On each side of a robot, a lever's pivot pin and a stop pin 42 mm below it are bolted with M6 through a 3 mm bracket that stands on the side rail, flush with its outer face, and the bracket needs backing. From the pivot, the rail's outer face reaches from 74 to 150 mm down; a wheel of 51 mm radius, centred 41.5 mm behind and 119 mm down, turns 7.9 mm outside that face, and a strut begins 38 mm ahead. The lever's foot, 131 mm ahead and 40 mm down, can be struck with 600 N, which loads the stop pin with 1,960 N. Two are made yearly.

A 3 mm bracket would flex under pins that stick out from it, so I clamp an 8 mm plate of 6061 over it and carry the load down to the rail. The plate is laser cut and drilled in a jig. Its upper part has the two 6.2 mm pin holes, and is 38 mm wide at the pivot's and 50 at the stop pin's.

Lower down it shifts forward and narrows to 22 mm, to pass between wheel and strut. It clears the tyre by 4.5 mm and the strut by 2, which matters because the plate is as thick as the gap behind the wheel.

Three steel rivets, 23 mm apart, hold it to the rail. Even if the 600 N acted at its full 127 mm from the middle rivet, the outer two would see 600 × 127 / 46 = 1.7 kN each from the moment.

CAD program (FreeCAD, mm):

```python
"""Rocker doubler. Riveted to the side rail and clamped to the bracket; it bears the two pins of the lever, here called the rocker, when its foot is struck.
x points ahead and y up; the lever's pivot is at (132, 170)."""

import math
import FreeCAD as App
import Part
from FreeCAD import Vector


def polar(radius, angle, about=(0, 0)):
    return about[0] + radius * math.cos(math.radians(angle)), about[1] + radius * math.sin(math.radians(angle))


RIVET_HOLE = 5
DOUBLER_T = 8
ROCKER_PIVOT = (132, 170)
ROCKER_STOP_R = 42
ROCKER_STOP = polar(ROCKER_STOP_R, -90, ROCKER_PIVOT)
ROCKER_DOUBLER = [(146, 28, 5), (168, 28, 5), (168, 156, 20), (146, 182, 10), (118, 182, 10), (118, 112, 10), (146, 82, 20)]
ROCKER_DOUBLER_RIVETS, DOUBLER_PIN_HOLE = [(157, 38 + 23 * k) for k in range(3)], 6.2  # between wheel and strut


def outline(*corners):
    """The face of a polygon with rounded corners; a corner is (x, y, radius)."""
    points, stations = [Vector(c[0], c[1], 0) for c in corners], []
    for k, (corner, here) in enumerate(zip(corners, points)):
        radius = corner[2]
        back = (points[k - 1] - here).normalize()
        on = (points[(k + 1) % len(points)] - here).normalize()
        half = back.getAngle(on) / 2
        stations.append(
            (
                here + back * (radius / math.tan(half)),
                here + (back + on).normalize() * (radius / math.sin(half) - radius),
                here + on * (radius / math.tan(half))
            )
        )
    edges = []
    for a, b in zip(stations, stations[1:] + stations[:1]):
        edges.append(Part.Arc(*a).toShape())
        edges.append(Part.LineSegment(a[-1], b[0]).toShape())
    return Part.Face(Part.Wire(edges))


def holes(diameter, *points):
    return [Part.makeCylinder(diameter / 2, DOUBLER_T + 2, Vector(x, y, -1)) for x, y in points]


doubler = outline(*ROCKER_DOUBLER).extrude(Vector(0, 0, DOUBLER_T))
doubler = doubler.cut(
    holes(DOUBLER_PIN_HOLE, ROCKER_PIVOT, ROCKER_STOP)
    + holes(RIVET_HOLE, *ROCKER_DOUBLER_RIVETS)
)

result = doubler
Part.show(result)
```
